This inner door covers the main breaker's bay in a 400 V switchboard. People operate the breaker and read a meter with it shut. Datum: the middle of the bay on the floor; y = 0 is the frame's front face, and outward is negative.

- Bays repeat every 750. The sill ends at z = 76, the board at z = 1,900.
- Hinge pins stand at x = -358, at z = 300 and 1,650; their leaves weld to the door's edge.
- The breaker's operating face is 300 x 280, centred at z = 1,450. Its lever reaches y = -19.
- Meter: 92 x 92 cut-out (IEC 61554), centred at z = 1,780.
- Quarter-turn latch with an M22 body at x = 318, z = 1,050.
- Nobody may touch live parts round the breaker's face.
- 300 a year, indoors.

I make the door a pan of 2 mm steel, laser-cut and folded, short sides first, and powder-coated once its small fittings are welded on. Four 20 mm flanges stiffen it, and the two upright ones close on the frame's face.

The 20 mm depth comes from the breaker: its lever stands 19 in front of the frame, so it ends just inside the door's outer face and can't be knocked.

The pan is 702 wide, which leaves 48 between neighbouring doors for the hinges. It runs from z = 80 to 1,896, 4 clear of sill and top.

The breaker's opening is 308 x 288. That leaves 4 mm all round for hinge play and is too narrow for a finger. The meter's cut-out is the standard 92 square, 140 above the breaker's, so the sheet between them stays stiff. The latch hole is 22.3. At about 20 kg, the door pulls each hinge with only some 50 N.

The model, in FreeCAD:

```python
"""Incomer door. Here y = 0 is the door's outer face, 20 in front of the frame's face; x and z run from the middle of the bay on the floor."""

import math

import FreeCAD as App
import Part
from FreeCAD import Vector

SKIN_T = 2
INNER_R = 4
INNER_DEPTH = 20
INNER_HALF = 351
INNER_SILL = 76
LATCH_HOLE = 22.3
LV_H = 1900
ACB_Z = 1250
ACB_H = 400
ACB_FACE = (300, 280)
METER_Z = 1780
METER_CUT = 92
LATCH_X = 318
LATCH_Z = 1050


def folded(low, high, depth, radius, at):
    """Section of bent sheet: a web on y = 0 from low to high, with a flange toward +y at each end.

    at(a, y) gives the 3D point at a along the web.
    """
    bend = SKIN_T + radius
    outer = bend * (1 - math.sqrt(0.5))
    inner = bend - radius * math.sqrt(0.5)

    def line(a, b):
        return Part.LineSegment(at(*a), at(*b)).toShape()

    def arc(a, b, c):
        return Part.Arc(at(*a), at(*b), at(*c)).toShape()

    return Part.Face(Part.Wire([
        line((low, depth), (low, bend)),
        arc((low, bend), (low + outer, outer), (low + bend, 0)),
        line((low + bend, 0), (high - bend, 0)),
        arc((high - bend, 0), (high - outer, outer), (high, bend)),
        line((high, bend), (high, depth)),
        line((high, depth), (high - SKIN_T, depth)),
        line((high - SKIN_T, depth), (high - SKIN_T, bend)),
        arc((high - SKIN_T, bend), (high - inner, inner), (high - bend, SKIN_T)),
        line((high - bend, SKIN_T), (low + bend, SKIN_T)),
        arc((low + bend, SKIN_T), (low + inner, inner), (low + SKIN_T, bend)),
        line((low + SKIN_T, bend), (low + SKIN_T, depth)),
        line((low + SKIN_T, depth), (low, depth)),
    ]))


def tray(x0, x1, z0, z1, depth, radius=INNER_R):
    """A sheet on y = 0 with four flanges folded toward +y and relieved corners."""
    bend = SKIN_T + radius
    sides = folded(x0, x1, depth, radius, lambda a, y: Vector(a, y, z0 + bend))
    ends = folded(z0, z1, depth, radius, lambda a, y: Vector(x0 + bend, y, a))
    sides = sides.extrude(Vector(0, 0, z1 - z0 - 2 * bend))
    ends = ends.extrude(Vector(x1 - x0 - 2 * bend, 0, 0))
    return sides.fuse(ends).removeSplitter()


cutouts = [((0, ACB_Z + ACB_H / 2), ACB_FACE[0] + 8, ACB_FACE[1] + 8), ((0, METER_Z), METER_CUT, METER_CUT)]

part = tray(-INNER_HALF, INNER_HALF, INNER_SILL + 4, LV_H - 4, INNER_DEPTH)
part = part.cut(Part.makeCylinder(LATCH_HOLE / 2, SKIN_T, Vector(LATCH_X, 0, LATCH_Z), Vector(0, 1, 0)))
for (x, z), width, height in cutouts:
    part = part.cut(Part.makeBox(width, SKIN_T, height, Vector(x - width / 2, 0, z - height / 2)))

result = part
Part.show(result)
```
